- One side of the landing gear of a toy quadcopter of at most 60 g. The same piece serves left and right, so 200,000 a year.
- Datum: floor at z = 0, x outward from the craft's centreline, y along the craft from the middle of the skid; mm.
- It mounts in two sockets in the craft's underside at x = 14.3, y = ±14.5. Their faces are at z = 26 and about 5.6 across. Each has an upright bore of 3.5 at the mouth, 6.9 deep, narrowing by 0.75 degrees a side. A lead-in widens the mouth to 4 at the face, and is about 0.4 deep.
- A camera box 24.8 wide, its edges rounded to 2.4, hangs on the centreline from z = 5.3 to 25.3. It is slid in from the front, between the two skids.
- Flat landing at 1 m/s: 10 N upward at the middle of the skid.
- Beginners fly it, indoors and on dry grass. Fitted without tools or glue, and pulled off only for repairs.

The sockets are close to the camera, while a steady stance wants a wide track. So each strut leaves its socket straight down and then sweeps outward to a runner 29.7 mm from the centreline and about 55 mm long.

Polypropylene bends before it breaks. The whole skid is one moulded loop of 3.5 mm rod, in a mould that opens sideways with its parting along the rod.

Each peg carries 5 N at up to 19 mm of lever, 95 N mm. At 3.4 mm diameter that is about 25 MPa, just under yield, so a landing on one end may leave a set. Above the bend the strut thickens to 4.0 mm, under a 5.4 mm flange that seats on the socket's face. A strut of 4.6 mm would leave the camera no room: its upper edges would touch the front struts, near z = 23.6, as it slides in. 4.0 mm clears the camera by 0.2 mm a side; at 95 N mm the top of the strut sees 15 MPa, still less than the peg.

The pegs are 6 mm long and 0.1 mm slimmer than the bore. Barbs at three heights, in four narrow rows, stand 0.1 mm a side over the bore. Only their tips crush, so they grip without spreading the socket.

The part in build123d (millimetres):

```python
"""Skid."""

from math import radians, tan
from build123d import *

UP = (Align.CENTER, Align.CENTER, Align.MIN)
DOWN = (Align.CENTER, Align.CENTER, Align.MAX)
SEAM = 38  # above the floor
RIB_DRAFT = 0.75
CRUSH = 0.2  # on the diameter, at the tips of barbs: twice the scatter of moulding
SOCKET_X = 14.3
SOCKET_DROP = 12
ROD_D = 3.5
SKID_PEG_Y, SKID_HALF_L, SKID_HALF_TRACK, SKID_CORNER_R = 14.5, 25.6, 29.7, 2.6
FLANGE_D, FLANGE_T = 5.4, 1
FLARE_D, FLARE_SHARE = 4, 0.3  # a strut thickens toward its flange, over this share of its length, and clears the camera by 0.2
STRUT = (  # control points of a strut's centre line, from the flange down to the runner's corner
    (SOCKET_X, SKID_PEG_Y, SEAM - SOCKET_DROP - FLANGE_T),
    (SOCKET_X, SKID_PEG_Y, 20.5),
    (21.5, 17, 18),
    (SKID_HALF_TRACK, SKID_HALF_L, 10.5),
    (SKID_HALF_TRACK, SKID_HALF_L, ROD_D / 2 + SKID_CORNER_R),
)
PEG_BORE, PEG_L, PEG_PLAY = 3.5, 6, 0.1
PEG_BARBS, PEG_BARB_L, PEG_BARB_W = (1.5, 3, 4.5), 0.8, 0.6


def slope(degrees):
    return tan(radians(degrees))


def strut_line():
    with BuildLine() as line:
        Bezier(STRUT)
    return line.edge()


def peg(diameter, length):
    """A slightly tapered pin on z = 0, with this diameter at its root"""
    with BuildPart() as pin:
        Cone(diameter / 2, diameter / 2 - length * slope(RIB_DRAFT), length, align=UP)
    return pin.part


x, y, z = STRUT[-1]
bore = lambda height: PEG_BORE / 2 - height * slope(RIB_DRAFT)
with BuildPart() as barbs:  # four narrow rows, whose tips crush in the socket without spreading it
    with BuildSketch(Plane.XZ):
        for at in PEG_BARBS:
            Polygon((0, at), (bore(at) + CRUSH / 2, at), (bore(at) - PEG_PLAY, at + PEG_BARB_L), (0, at + PEG_BARB_L), align=None)
    revolve(axis=Axis.Z)
    with BuildSketch():
        Rectangle(2 * PEG_BORE, PEG_BARB_W)
        Rectangle(PEG_BARB_W, 2 * PEG_BORE)
    extrude(amount=PEG_L, mode=Mode.INTERSECT)
with BuildPart() as skid:
    line = strut_line()
    for share in (k / 20 for k in range(21)):
        with BuildSketch(Plane(line @ share, x_dir=Vector(0, 1, 0).cross(line % share), z_dir=line % share)):
            Circle((ROD_D + (FLARE_D - ROD_D) * max(1 - share / FLARE_SHARE, 0) ** 2) / 2)
    loft()
    with BuildSketch(Plane.XY.offset(z)):
        with Locations((x, y)):
            Circle(ROD_D / 2)
    revolve(axis=Axis((x, y - SKID_CORNER_R, z), (-1, 0, 0)), revolution_arc=90)
    with BuildSketch(Plane.XZ):
        with Locations((x, ROD_D / 2)):
            Circle(ROD_D / 2)
    extrude(amount=SKID_CORNER_R - y)
    with Locations((SOCKET_X, SKID_PEG_Y, SEAM - SOCKET_DROP)):
        Cylinder(FLANGE_D / 2, FLANGE_T, align=DOWN)
        add(peg(PEG_BORE - PEG_PLAY, PEG_L))
        Cone((PEG_BORE - PEG_PLAY) / 2 + 0.25, (PEG_BORE - PEG_PLAY) / 2 - 0.1, 0.5, align=UP)  # eases the peg's root
        add(barbs.part)
    chamfer(skid.edges().group_by(Axis.Z)[-1], 0.3)
    mirror(about=Plane.XZ)

result = skid.part
```
